Flat rubber hoses, blown up with air, drive the sheet clamps of a seam welder. Each hose lies under a 15 mm steel carrier, and its two ends must be shut tight. This part closes one end.

- Hose: 70 mm wide when vented, walls 2 mm thick, about 73 mm wide when pinched flat. To seal, both walls must be squeezed by a fifth.
- The hose end has two 5.5 mm holes, 40 mm apart across its width, over M5 threads in the carrier. They lie 780 mm from the carrier's middle.
- Pressure: 0.6 MPa, applied at every weld.
- Room, measured along the carrier from its middle: the hose's air inlet ends at 768 mm and the carrier at 795 mm. Across, 83 mm are free: 37 mm on one side of the hose's middle, up to the carrier's open edge, and 46 mm on the other.
- Needed: 160 a year.

A straight bar across the hose is enough, drawn up by two M5 screws through the hose's own holes. It is sawn from 16 × 8 mm S235 flat, drilled twice and blackened; nothing needs milling.

The length is 74 mm, so that it covers the 73 mm of flattened hose and leaves no open corner. On the narrow side its 37 mm end flush with the carrier's edge, where a bar sawn a few tenths long touches nothing. The 16 mm width fits between the air inlet and the carrier's end, a space of 27 mm.

If air crept under the whole bar, it would push with 0.6 × 73 × 16 = 700 N, or 350 N a screw. The squeeze itself loads the bar far more: rubber so thin, gripped between steel faces, takes about 5 MPa to give by a fifth. That is 5 × 73 × 16 = 5,800 N, or 2,900 N a screw, which an M5 of class 8.8 bears. Outside each screw 17 mm of bar stand free. There the bending is 80 N/mm × 17² / 2 = 11,600 N·mm, which gives 103 MPa in the section through the hole, under half of the 235 MPa at which S235 yields. The 8 mm thickness gives this reserve for harder rubber or screws drawn up too far: a 6 mm bar would reach 183 MPa and just hold, a 5 mm bar 264 MPa and bend for good. It also keeps the bar stiff: the ends give way by about 0.01 mm of the 0.8 mm squeeze, so they press as hard as the middle.

The part in build123d (millimetres):

```python
"""Hose clamp.

The origin is the middle of the upper face, which presses on the hose, 780 from the carrier's middle. X runs along the carrier, Z up.
"""

from build123d import *

X, Y, Z = Vector(1, 0, 0), Vector(0, 1, 0), Vector(0, 0, 1)
CUT = Mode.SUBTRACT


def span(size, mid=0):
    return (mid - size / 2, mid + size / 2)


def grid(us, vs):
    return [(u, v) for u in us for v in vs]


CLEAR = {4: 4.5, 5: 5.5, 6: 6.6, 8: 9, 10: 11, 12: 13.5, 16: 18, 20: 22}
HOSE_CLAMP = (16, 74, 8)
HOSE_CLAMP_SCREWS = grid([0], span(40))


def spots(way, level, pattern):
    axis = [abs(c) for c in way].index(1)
    return [Plane((*p[:axis], level, *p[axis:]), x_dir=Y if axis == 0 else X, z_dir=way).location for p in pattern]


STANDING = (Align.CENTER, Align.CENTER, Align.MIN)


def block(xs, ys, zs, mode=Mode.ADD):
    with Locations((min(xs), min(ys), min(zs))):
        Box(*(abs(b - a) for a, b in (xs, ys, zs)), align=(Align.MIN,) * 3, mode=mode)


def boss(way, level, pattern, d, length, mode=Mode.ADD):
    with Locations(*spots(way, level, pattern)):
        Cylinder(d / 2, length, align=STANDING, mode=mode)


def hole(way, level, pattern, d, depth):
    boss(way, level, pattern, d, depth, CUT)


with BuildPart() as p:
    block(span(HOSE_CLAMP[0]), span(HOSE_CLAMP[1]), (-HOSE_CLAMP[2], 0))
    hole(-Z, 0, HOSE_CLAMP_SCREWS, CLEAR[5], HOSE_CLAMP[2])

result = p.part
```
